The battery bay of a toy drone needs a closure that a fingertip opens without a tool and that cannot get lost. Quantity: 60,000 a year.

The datum is the axis of a 1.5 mm steel hinge pin, which lies across the craft under the bay. Two lugs hold it, with 10.2 mm between their inner faces, centred.

Behind the axis, the bay's rear face is at 6.0 mm at the floor and 6.3 mm at the top. Its mouth is 31.6 mm wide and reaches from 3.1 to 17.8 mm above the axis. The wall over the mouth is 0.9 mm thick, with free space behind it. The bay's underside is 2.2 mm above the axis.

The pack is 20 mm wide and ends 3.0 mm ahead of the axis. Its leads fill the space behind it up to 12.5 mm above the axis, and plugs stand beyond 10.3 mm to either side.

It should swing 110 degrees and stop there, and open at 3 to 6 N. The pack warms in use and needs air.

Latch, hinge arms and panel can be one moulding if the plastic stands repeated bending, so I choose polypropylene.

The panel is 1.2 mm thick and 33.6 mm wide, 1 mm over the mouth at each side, with four slots for air. Two 3 mm arms run between the lugs, with 1.66 mm eyes that turn freely on the pin. A heel on each arm meets the bay's underside at 110 degrees and stops the swing.

A straight spring tongue has no length to bend in here. I fold it instead: two U-shaped springs, 1.5 mm thick, lie above the leads and end 0.5 mm short of the pack. They carry a barb that stands 0.8 mm behind the wall over the mouth.

A ribbed tab hangs outside from the same springs, with a ledge 3.6 mm deep. Pressing the ledge down lowers the barb, and the same push swings the door open. I estimate about 4 N, to be tested. A window behind the tab gives it room to move.

The model, in CadQuery:

```python
"""Battery door, shut. The hinge pin's axis runs along x at y = 41, z = 28.8; +y points to the craft's rear and +z up."""

import math
import cadquery as cq

WALL = 0.9
DRAFT, SHUT_OFF = 1, 3  # degrees; more where steel shuts on steel
SEAM_Z = 51
BAY_W = 33.6
BAY_REAR = 47
BAY_Z = 31
BAY_LINTEL = 46.6
HINGE_Y = 41
HINGE_Z = 28.8
HINGE_PIN_D = 1.5
HINGE_LUG_X = 6.1
HINGE_EYE_D = HINGE_PIN_D + 0.16
DOOR_Y = 47.4
DOOR_T = 1.2
DOOR_FOOT_Z = 27.3
DOOR_ARM_W = 3
LATCH_W, LATCH_T, LATCH_Y, LATCH_Z, LATCH_R = 20.6, 1.5, 40.8, 44.1, 2.3  # the centre of the latch's two U springs, and their radius
LATCH_BARB = 0.8
THUMB_W, THUMB_T, THUMB_Y, THUMB_Z, THUMB_LEDGE = 9, 1.3, 50.6, 34.3, 3.6  # the tab that hangs outside the door
THUMB_WINDOW_W, THUMB_WINDOW_Z = 10.6, 31.2


def tan(degrees):
    return math.tan(math.radians(degrees))


def pair(x, y):
    return [(x, y), (-x, y)]


def corners(x, y):
    return [(x, -y), (x, y), (-x, y), (-x, -y)]


def door_draft(width, draft):
    """An upright slab that is widest at the door's inner face, and narrows by the draft to both sides of it."""
    reach = 12
    side = [(width / 2 - abs(dy) * tan(draft), DOOR_Y + dy) for dy in (-reach, 0, reach)]
    return cq.Workplane("XY").polyline(side + [(-x, y) for x, y in side[::-1]]).close().extrude(SEAM_Z)


def thumb_window():
    """The room behind the thumb tab: through the door and between the latch's springs."""
    top = LATCH_Z + LATCH_R - LATCH_T + 0.15
    ends = []
    for back in (DOOR_Y - THUMB_Y, DOOR_Y - LATCH_Y + LATCH_R + 1):
        half = THUMB_WINDOW_W / 2 + back * tan(SHUT_OFF)
        low_z, top_z = THUMB_WINDOW_Z - back * tan(SHUT_OFF), top + back * tan(0.6)
        ends.append([cq.Vector(x * half, DOOR_Y - back, top_z if up > 0 else low_z) for x, up in corners(1, 1)])
    return cq.Workplane(obj=cq.Solid.makeLoft([cq.Wire.makePolygon(end, close=True) for end in ends], True))


arm_r, heel, heel_r = BAY_Z - 0.2 - HINGE_Z, 3.5, 1
low, leg = DOOR_FOOT_Z, LATCH_Z + LATCH_R
catch, face = BAY_REAR - WALL + 0.1, THUMB_Y + THUMB_T

door = (
    cq.Workplane("XZ", origin=(0, DOOR_Y, 0))
    .moveTo(0, (BAY_Z + BAY_LINTEL + 0.6) / 2)
    .rect(BAY_W, BAY_LINTEL + 0.6 - BAY_Z)
    .extrude(-DOOR_T)
    .edges("|Y")
    .fillet(1.5)
    .polyline(pair(BAY_W / 2 - 4, BAY_Z + 1) + pair(BAY_W / 2 - 4 - (BAY_Z + 1 - low), low)[::-1])
    .close()
    .extrude(-DOOR_T)
    .pushPoints([(0, LATCH_Z - LATCH_R + LATCH_T + 3)])
    .rect(LATCH_W + 2, 6)
    .cutBlind(-DOOR_T)
    .pushPoints([(x + dx, z) for x, z in pair(11, 36.4) for dx in (-2, 2)])
    .slot2D(6, 1.3, 90)
    .cutBlind(-DOOR_T)
)

# Hinge arms, each with a heel that meets the bay's floor when the door is open
arm = (
    cq.Workplane("YZ", origin=(HINGE_LUG_X - 1.2 - DOOR_ARM_W, HINGE_Y, HINGE_Z))
    .circle(arm_r - 0.1)
    .extrude(DOOR_ARM_W)
    .polyline([(0.15 - arm_r, 0), (0.02 - heel_r, -heel), (0, -heel), (0, 0)])
    .close()
    .extrude(DOOR_ARM_W)
    .polyline([(0, 0.1 - arm_r), (DOOR_Y - HINGE_Y, low - HINGE_Z), (DOOR_Y - HINGE_Y, arm_r), (0, arm_r - 0.1)])
    .close()
    .extrude(DOOR_ARM_W)
    .pushPoints([(0, -heel / 2)])
    .slot2D(heel + 2 * heel_r, 2 * heel_r, 90)
    .extrude(DOOR_ARM_W)
    .pushPoints([(0, 0)])
    .circle(HINGE_EYE_D / 2)
    .cutBlind(DOOR_ARM_W)
    .intersect(door_draft(DOOR_ARM_W, DRAFT).translate((HINGE_LUG_X - 1.2 - DOOR_ARM_W / 2, 0, 0)))
)
door = door.union(arm).union(arm.mirror("YZ"))

# Spring latch: a U at each side of the window; their free legs join in a plate that carries the barb and the thumb tab
inside, root = LATCH_R - LATCH_T, LATCH_Z - LATCH_R
latch = (
    cq.Workplane("YZ")
    .moveTo(LATCH_Y, leg)
    .threePointArc((LATCH_Y - LATCH_R, LATCH_Z), (LATCH_Y, root))
    .lineTo(DOOR_Y - 1, root - 0.1)
    .lineTo(DOOR_Y, root - 1)
    .lineTo(DOOR_Y, root + LATCH_T)
    .lineTo(LATCH_Y, root + LATCH_T + 0.1)
    .threePointArc((LATCH_Y - inside + 0.05, LATCH_Z), (LATCH_Y, leg - LATCH_T - 0.1))
    .lineTo(DOOR_Y + DOOR_T, leg - LATCH_T)
    .lineTo(DOOR_Y + DOOR_T, leg + 0.02)
    .lineTo(catch, leg + 0.06)
    .close()
    .extrude(LATCH_W / 2, both=True)
    .intersect(door_draft(LATCH_W, SHUT_OFF))
)
barb = (
    cq.Workplane("YZ")
    .polyline([(catch - 2.4, leg - 0.2), (catch, leg - 0.2), (catch, BAY_LINTEL + LATCH_BARB), (catch - 0.4, BAY_LINTEL + LATCH_BARB)])
    .close()
    .extrude(THUMB_W / 2, both=True)
    .intersect(door_draft(THUMB_W, DRAFT))
)
thumb = (
    cq.Workplane("YZ")
    .polyline([
        (DOOR_Y + DOOR_T, leg + 0.02), (DOOR_Y + DOOR_T, leg - LATCH_T), (THUMB_Y, leg - LATCH_T), (THUMB_Y, THUMB_Z), (face + THUMB_LEDGE, THUMB_Z + 0.1),
        (face + THUMB_LEDGE, THUMB_Z + THUMB_T), (face, THUMB_Z + THUMB_T + 0.1), (face, leg - 0.6), (face - 0.6, leg - 0.03),
    ])
    .close()
    .extrude(THUMB_W / 2, both=True)
    .pushPoints([(face - 0.1, 40 + dz) for dz in (-1.8, 0, 1.8)])
    .circle(0.5)
    .extrude(THUMB_W / 2, both=True)
    .intersect(door_draft(THUMB_W, DRAFT))
)
door = door.union(latch).union(barb).union(thumb).cut(thumb_window())

result = door
```
